Wanted: the finger wheel that sets the depth of cut on a hand plane. It travels along a fixed stud and carries a fork with it.

Distances are from the boss that holds the stud, at mid setting.

- Stud: M6 x 1 left-hand, standing out 22 mm.
- Fork: two prongs 9.4 mm apart and 15.4 mm over the outside. Their round ends are 7.35 mm thick and centred at 11.45 mm.
- Travel: 2.8 mm toward the boss, 4.2 mm away.
- Beside the boss, only a 16 mm circle about the stud is free for the first 10 mm.
- The rear grip begins 51 mm from the boss, and fingers work between.
- The fork pushes back with 108 N. A hand may apply 0.6 N·m.
- One step of the cut is a ninth of a turn and must be easy to feel.
- Damp, dusty hands; 20,000 a year.

Everything on this part is round about one axis, so it is turned from free-cutting steel bar, knurled, tapped and chrome plated against damp hands.

The fork runs in a groove 7.5 mm wide, which leaves 0.15 mm of play on the prongs. The neck is 9 mm for the 9.4 mm gap and keeps 1.5 mm of wall around the thread. Flanks of 14 mm diameter carry the push and fit the 16 mm circle beside the boss.

The rim is 30 mm across and stands clear behind the fork. A ninth of a turn is then 10 mm at the fingers, and 0.6 N·m is 40 N. Three bands with a straight knurl of 78 teeth give grip.

The outer face is dished 3.5 mm deep. With the wheel fully in, the stud's end comes 1 mm through the thread and stays inside the dish.

CAD program (FreeCAD, mm):

```python
"""Depth wheel."""

import FreeCAD as App
import Part
from FreeCAD import Vector

M6 = 6
PLAY = 0.1
COLLAR_AT, GROOVE_AT, HUB_AT, RIM_AT, WHEEL_END = 5, 7.7, 15.2, 19.8, 27.3
WHEEL_D, HUB_D, NECK_D, WHEEL_EDGE = 30, 14, 9, 0.6
BANDS, BAND_GROOVE, KNURL_TEETH, KNURL_DEPTH = 3, 1, 78, 0.3
BAND_GROOVES = [RIM_AT + (WHEEL_END - RIM_AT) * k / BANDS for k in range(1, BANDS)]
DISH_D, DISH_DEPTH = 24, 3.5

profile = [
    (M6 / 2, COLLAR_AT), (HUB_D / 2, COLLAR_AT), (HUB_D / 2, GROOVE_AT),
    (NECK_D / 2, GROOVE_AT), (NECK_D / 2, HUB_AT), (HUB_D / 2, HUB_AT), (HUB_D / 2, RIM_AT),
    (WHEEL_D / 2, RIM_AT), (WHEEL_D / 2, WHEEL_END), (M6 / 2, WHEEL_END),
]
outline = Part.makePolygon([Vector(r, 0, z) for r, z in profile + profile[:1]])
wheel = Part.Face(outline).revolve(Vector(0, 0, 0), Vector(0, 0, 1), 360)

# every corner of the hub and the rim, but not the neck or the bore
corners = [
    e for e in wheel.Edges
    if isinstance(e.Curve, Part.Circle) and e.Curve.Radius > HUB_D / 2 - WHEEL_EDGE
]
wheel = wheel.makeFillet(WHEEL_EDGE, corners)
wheel = wheel.cut(Part.makeCylinder(DISH_D / 2, DISH_DEPTH, Vector(0, 0, WHEEL_END - DISH_DEPTH)))

band_grooves = [
    Part.makeTorus(WHEEL_D / 2, BAND_GROOVE / 2, Vector(0, 0, z)) for z in BAND_GROOVES
]

# straight knurl
knurl_r = WHEEL_D / 2 + PLAY
knurl_d = KNURL_DEPTH + PLAY
tooth = Part.Face(Part.makePolygon([
    Vector(knurl_r + knurl_d, 0, RIM_AT),
    Vector(knurl_r, knurl_d, RIM_AT),
    Vector(knurl_r - knurl_d, 0, RIM_AT),
    Vector(knurl_r, -knurl_d, RIM_AT),
    Vector(knurl_r + knurl_d, 0, RIM_AT),
])).extrude(Vector(0, 0, WHEEL_END - RIM_AT))
knurl = [
    tooth.rotated(Vector(0, 0, 0), Vector(0, 0, 1), 360 * k / KNURL_TEETH)
    for k in range(KNURL_TEETH)
]

result = wheel.cut(band_grooves).cut(knurl)
Part.show(result)
```
